People tighten and loosen the joints of a decorative table lamp with this piece, using finger and thumb.

- It runs on an M5 x 0.8 pin that stands 5.5 mm above the seat when tight. As the joint wears, the pin may stand up to 0.4 mm higher.
- The end of the pin should not show.
- The seat is a spring washer 10 mm across.
- 0.5 N m must be easy to reach, with no more than 25 N from each finger.
- Nothing beside it stands higher than the seat, and there is room to turn anything up to 40 mm across.
- Polished brass look, no sharp edges, dry rooms.
- Three on each lamp: 1,800 a year.

At 25 N a finger, 0.5 N m needs the two pushes at least 20 mm apart. Two wings centred 9.5 mm from the axis and reaching out to 17 mm let the fingers press about 24 mm apart, at 21 N each. The whole nut is 34 mm across.

Milling such wings from bar would waste most of the metal, and 1,800 a year is enough to pay for a small die. So it is hot forged in CW617N brass, with the dies parting through the middle of the wings. They are 3.2 mm thick, which fills well in forging, and their edges are rounded to 1.2 mm for the fingers.

The hub is 10 mm across, like the washer, and 11.5 mm high. Its hole is blind, which hides the pin: drilled 9 mm and tapped 7.8, so the pin never reaches the end of the thread. The wings start about 1 mm above the seat and stay clear of what lies under it.

CAD program (CadQuery, mm):

```python
"""Wing nut."""

from math import radians, tan
import cadquery as cq

HUB_D, HUB_L, WING_T = 10, 11.5, 3.2
HUB_DRILL = 9
HUB_TAP = 7.8
PIVOT_D = 5
PIVOT_PITCH = 0.8


def drill_point(d):
    return d / 2 / tan(radians(59))


def drilled(d, depth, thread_d, thread_depth):
    """The room of a blind hole along +z, with its drill point and its thread."""
    return (
        cq.Workplane("YZ")
        .polyline(
            [
                (0, 0),
                (thread_d / 2, 0),
                (thread_d / 2, thread_depth),
                (d / 2, thread_depth),
                (d / 2, depth),
                (0, depth + drill_point(d)),
            ]
        )
        .close()
        .revolve(360, (0, 0), (0, 1))
    )


def wing_forging():
    wing = (
        cq.Workplane("XZ")
        .workplane(offset=-WING_T / 2)
        .center(9.5, 5.5)
        .ellipse(7.5, 4.2, rotation_angle=10)
        .extrude(WING_T)
        .edges("%ELLIPSE")
        .fillet(1.2)
    )
    hub = (
        cq.Workplane("YZ")
        .lineTo(HUB_D / 2, 0)
        .lineTo(HUB_D / 2, HUB_L - 4)
        .tangentArcPoint((HUB_D / 2 - 4, HUB_L), relative=False)
        .lineTo(0, HUB_L)
        .close()
        .revolve(360, (0, 0), (0, 1))
    )
    return hub.union(wing).union(wing.mirror("YZ"))


result = wing_forging().cut(
    drilled(PIVOT_D - PIVOT_PITCH, HUB_DRILL, PIVOT_D, HUB_TAP)
)
```
